Each inner motor of a passenger drone sits on a 60 mm carbon tube with a glass ply outside, and we need the mount between them, 96 a year. Take the crossing of motor and tube axes as datum, x along the tube, which ends at x = 62; the motor's flat base, 9 mm thick, has M6 threads right through it at x = ±30, y = ±38, tightened to 9 N m, and a 42 mm pilot 2 mm high, in whose middle the turning shaft reaches 4.5 mm below the base. Its cable passes through a 20 mm hole in the tube at x = -41, in a bush of 19.8 mm outside diameter that lines both mount and tube. The rotor pulls with up to 510 N and twists with up to 30 N m about its axis, the carbon must not be crushed, and the mount is open to rain and salt.

Carbon tube does not like being squeezed, so I split the mount into two equal halves that meet face to face, and the four motor screws clamp only metal. The tube is held by adhesive: the bore is 60.3 mm, leaving 0.15 mm all round. The tube's glass ply keeps the carbon off the aluminium, which would otherwise corrode in salt water. Where the tube is cut, at its end and round the cable's hole, the carbon is bare, and the same adhesive must seal it.

Each half is milled from 6061, 124 × 92 × 36 mm, and painted. A cross-shaped pocket removes everything that does no work. It leaves a 10 mm wall at each end, which seats the tube, four corner posts for the screws, 3 mm side walls and a 2 mm skin. With the seats 114 mm apart, 30 N m loads each sideways with only 263 N.

The screw holes are counterbored 26 mm deep, so an M6 × 55 reaches through both halves and 9 mm into the motor's base. A 42.2 mm hole takes the motor's pilot and a 20 mm one the cable's bush. The shaft's end turns 1.5 mm above the tube, so the halves must not be made lower.

As the halves are equal, one program makes all 192 a year, and there is one spare to stock.

CAD program (CadQuery, mm):

```python
"""Inner carrier."""

import cadquery as cq

RED_D = 60
TUBE_BOND = 0.15
CARRIER_L, CARRIER_W, CARRIER_H, CARRIER_CORNER, CARRIER_FLOOR, CARRIER_EDGE = 124, 92, 36, 30, 2, 2
CARRIER_POCKETS, POCKET_CORNER = ((104, 61), (44, 86)), 7
MOTOR_HOLES = [(x, y) for x in (-30, 30) for y in (-38, 38)]
MOTOR_SCREW_SINK = 26
COUNTERBORE_D = 11
LEAD_X = -41
LEAD_HOLE = 20
PILOT_D = 42
CLEAR = {3: 3.4, 4: 4.5, 5: 5.5, 6: 6.6, 8: 9}


def rounded_block(length, width, height, corner):
    return cq.Workplane("XY").rect(length, width).extrude(height).edges("|Z").fillet(corner)


def make_carrier(arm_d):
    carrier = (
        rounded_block(CARRIER_L, CARRIER_W, CARRIER_H, CARRIER_CORNER)
        .faces(">Z")
        .edges()
        .chamfer(CARRIER_EDGE)
    )
    for length, width in CARRIER_POCKETS:
        carrier = carrier.cut(rounded_block(length, width, CARRIER_H - CARRIER_FLOOR, POCKET_CORNER))
    arm = cq.Workplane("YZ").circle(arm_d / 2 + TUBE_BOND).extrude(CARRIER_L, both=True)
    return (
        carrier.cut(arm)
        .faces(">Z")
        .workplane(origin=(0, 0, CARRIER_H))
        .pushPoints([(0, 0)])
        .hole(PILOT_D + 0.2, CARRIER_FLOOR)
        .pushPoints([(LEAD_X, 0)])
        .hole(LEAD_HOLE, CARRIER_FLOOR)
        .pushPoints(MOTOR_HOLES)
        .cboreHole(CLEAR[6], COUNTERBORE_D, MOTOR_SCREW_SINK)
    )


result = make_carrier(RED_D)
```
